Design the left-hand charge contact of a robotic mower. When the mower docks, a sprung pin presses on it from above and feeds the battery.

Datum: drive axle on the centreline; x to the left, y rearward, angles from upright.
- Surface it lies on: a 3 mm plastic hood, an arc of radius 144 about the axle from 21° ahead to 53° behind. A hollow blend of radius 24 follows, then a deck falling 9°.
- Pin: x = 75 ± 4 mm.
- Inboard neighbour: a lid whose edge runs at x = 68 to y 111, rounds a 16 mm corner and heads for x 30, y 133.
- A handle begins at y 151.
- Current: 4 A at 29.4 V, with a lead attached from inside the hood.
- Wet grass, fertiliser, sun; hands wipe across it.
- 3,000 a year.

The pin may land anywhere from x 71 to 79. A strip 11 mm wide, starting 0.8 mm outside the lid's edge, covers 68.8 to 79.8 and leaves a little over at both sides.

Stainless 304 stays bare and clean in wet grass, where plating would wear through under the pin. It conducts poorly, but that hardly matters here: about 235 mm of 0.8 × 11 mm section has 0.019 ohm, so 4 A loses at most 0.08 V.

The blank is laser-cut and rolled to the hood. A press tool would have only 3,000 parts a year to pay for it. At 0.8 mm the strip follows the arc and the hollow blend and stands little above the hood. At the rear it turns in with the lid's outline and narrows to an end about 6 mm wide at y 139.5, short of the handle.

Four 2.9 mm holes take M2.5 screws through the hood, and one of them can also hold the lead's ring terminal. The upper edges are broken by 0.2 mm for the hands.

CAD program (CadQuery, mm):

```python
"""Left contact strip. The origin is on the ground, 126 below the drive axle; z points up."""

from math import atan2, cos, degrees, radians, sin, tan
import cadquery as cq

TYRE_R = 126
AXLE_Z = TYRE_R
HOOD_R = 144
HOOD_ANGLES = (-21, 53)  # from upright, rearward positive
HOOD_FLAT = 1  # between the arc and the blend into the tail
HOOD_BLEND = 24
TAIL_SLOPE = 9
LID_HALF = 68
LID_HALF_PLAN = [(LID_HALF, 123, 16), (30, 133, 6)]
STRIP_T = 0.8
STRIP_EDGE = 0.2  # broken on the polishing brush
STRIP_GAP, STRIP_W = 0.8, 11
STRIP_FRONT = -20  # angle on the hood
STRIP_END = (33, 139.5)  # where it tapers out at the tail
STRIP_SCREW_X = 74.3
STRIP_SCREW_ANGLES = (-17.5, 8.5, 38)
STRIP_TAIL_SCREW = (52, 134)


def on_hood(angle, radius=HOOD_R):
    """(y, z) on the hood's arc about the axle."""
    return radius * sin(radians(angle)), AXLE_Z + radius * cos(radians(angle))


def along(point, slope, length):
    return point[0] + length * cos(radians(slope)), point[1] - length * sin(radians(slope))


BLEND_REACH = HOOD_BLEND * tan(radians((HOOD_ANGLES[1] - TAIL_SLOPE) / 2))
HOOD_FOOT = along(on_hood(HOOD_ANGLES[1]), HOOD_ANGLES[1], HOOD_FLAT + BLEND_REACH)


def tail_deck(y):
    return HOOD_FOOT[1] - (y - HOOD_FOOT[0]) * tan(radians(TAIL_SLOPE))


def strip_screws():
    """On the hood, z pointing out of it."""
    x, y = STRIP_TAIL_SCREW
    places = [((STRIP_SCREW_X, *on_hood(a)), a) for a in STRIP_SCREW_ANGLES]
    places.append(((x, y, tail_deck(y)), TAIL_SLOPE))
    return [cq.Plane(origin=p, xDir=(1, 0, 0), normal=(0, sin(radians(a)), cos(radians(a)))) for p, a in places]


def hood():
    """The outline of all that lies under the hood's top line."""
    front, rear = HOOD_ANGLES
    return (
        cq.Workplane("YZ")
        .moveTo(*on_hood(front))
        .threePointArc(on_hood((front + rear) / 2), on_hood(rear))
        .lineTo(*along(on_hood(rear), rear, HOOD_FLAT))
        .tangentArcPoint(along(HOOD_FOOT, TAIL_SLOPE, BLEND_REACH), relative=False)
        .lineTo(*along(HOOD_FOOT, TAIL_SLOPE, 80))
        .lineTo(200, 140)
        .lineTo(on_hood(front)[0], 140)
        .close()
    )


def strip_plan(grow):
    """The lid's outline, grown to an edge of the contact strip."""
    (x, y, radius), (x1, y1, _) = LID_HALF_PLAN
    slope = degrees(atan2(y1 - y, x - x1))
    reach = radius * tan(radians((90 - slope) / 2))
    return (
        cq.Workplane("XY", origin=(0, 0, 190))
        .moveTo(x, -70)
        .lineTo(x, y - reach)
        .tangentArcPoint(along((x, y), slope, -reach), relative=False)
        .lineTo(2 * x1 - x, 2 * y1 - y)
        .lineTo(2 * x1 - x, -70)
        .close()
        .offset2D(grow)
    )


def make_contact_strip_left():
    hood_band = hood().offset2D(STRIP_T).extrude(90).cut(hood().extrude(90))
    front = on_hood(STRIP_FRONT)[0]
    ends = cq.Workplane("XY").box(90 - STRIP_END[0], STRIP_END[1] - front, 120, centered=False).translate((STRIP_END[0], front, 180))
    strip = (
        strip_plan(STRIP_GAP + STRIP_W)
        .extrude(100)
        .cut(strip_plan(STRIP_GAP).extrude(100))
        .intersect(hood_band)
        .intersect(ends)
    )

    # the edges round the faces that look up
    strip = (
        strip.faces()
        .filter(lambda f: f.normalAt().z > 0.5)
        .edges("(not |X) or <Y or >Y")
        .chamfer(STRIP_EDGE)
    )

    for place in strip_screws():
        strip = strip.cut(cq.Workplane(place).circle(2.9 / 2).extrude(2, both=True))
    return strip


result = make_contact_strip_left()
```
